For the cabinet doors of a robot vehicle in a machine shop: a pull that is gripped with oily gloves.

- The door is 1.5 mm steel sheet. Two M4 nuts are pressed into its back, 76 mm apart, one above the other.
- Quarter-turn locks sit above and below; 170 mm between them is free.
- It may stand out 20 mm at most, since the vehicle passes close to machines. Keep within 40 mm of width.
- People will pull the whole vehicle by it: 150 N, straight out.
- It must not catch sleeves or show screw heads that stand out.
- 200 a year.

A bridge-shaped bar, milled from 6061, stands up to oil and needs no tool of its own at 200 a year.

It is 96 mm long, 14 mm wide and stands out the full 20 mm that are allowed. The opening under it is 56 mm long and 16 mm deep, because a fingertip in a work glove is about 15 mm thick. A bar that stands out 16 mm, with a grip 4.5 mm thick, would leave only 11.5 mm. The opening lets gloved fingertips in but is still tight for a thick glove.

That leaves a grip 4 mm thick. Pulled in the middle with 150 N, and held at both ends, it sees 150 × 56 / 8 = 1,050 N mm on a section of 14 × 4 mm with rounded edges, or about 29 MPa, which 6061 bears easily.

The two feet are 20 mm long, with the screws in their middles. The M4 × 25 screws go in from the front through the full height, and their heads are countersunk, so the face stays smooth. The outer ends are rounded by 2 mm for hands and sleeves. The long edges of the grip are rounded by 1 mm, and so are the feet's edges that run on from them: left sharp, they would press into the fingers at 150 N.

The part in build123d (millimetres):

```python
"""Handle. Its feet stand on the door at z = 0, z points out of the door, and y runs along the handle, which is upright on the door."""

import math
from build123d import *

CLEARANCE = {2.5: 2.9, 3: 3.4, 4: 4.5, 5: 5.5, 6: 6.6, 8: 9, 10: 11}
SUNK_HEAD = 2.24  # ISO 10642, in diameters
HANDLE, HANDLE_HOLES = (96, 14, 20), 76
CUT = Mode.SUBTRACT


def chamfered(profile):
    """The corners of a profile; a third number at a corner is its chamfer."""
    points = []
    for k, (r, z, *size) in enumerate(profile):
        if not size:
            points.append((r, z))
            continue
        for other in (profile[k - 1], profile[(k + 1) % len(profile)]):
            step = size[0] / math.dist((r, z), other[:2])
            points.append((r + (other[0] - r) * step, z + (other[1] - z) * step))
    return points


def turned(profile):
    """A profile of (radius, z) revolved about z."""
    with BuildPart() as piece:
        with BuildSketch(Plane.XZ):
            Polygon(*chamfered(profile), align=None)
        revolve(axis=Axis.Z)
    return piece.part


def countersink(m, depth, sunk=0):
    """The hole for an ISO 10642 screw whose head lies so far under the face."""
    top, hole = SUNK_HEAD * m / 2 + sunk, CLEARANCE[m] / 2
    add(turned([(0, -depth), (hole, -depth), (hole, hole - top), (top + 0.2, 0.2), (0, 0.2)]), mode=CUT)


length, width, high = HANDLE
with BuildPart() as handle:
    with BuildSketch(Plane.YZ) as side:
        Rectangle(length, high, align=(Align.CENTER, Align.MIN))
        fillet(side.vertices().group_by(Axis.Y)[-1], 2)
        RectangleRounded(length - 40, 2 * high - 8, 4, mode=CUT)  # leaves a grip 4 thick
    extrude(amount=width / 2, both=True)
    fillet(handle.edges().filter_by(Axis.Y).sort_by(Axis.Z)[-4:], 1)  # the grip's long edges; the rounding runs on down the feet
    with Locations([(0, side * HANDLE_HOLES / 2, high) for side in (-1, 1)]):
        countersink(4, high)

result = handle.part
```
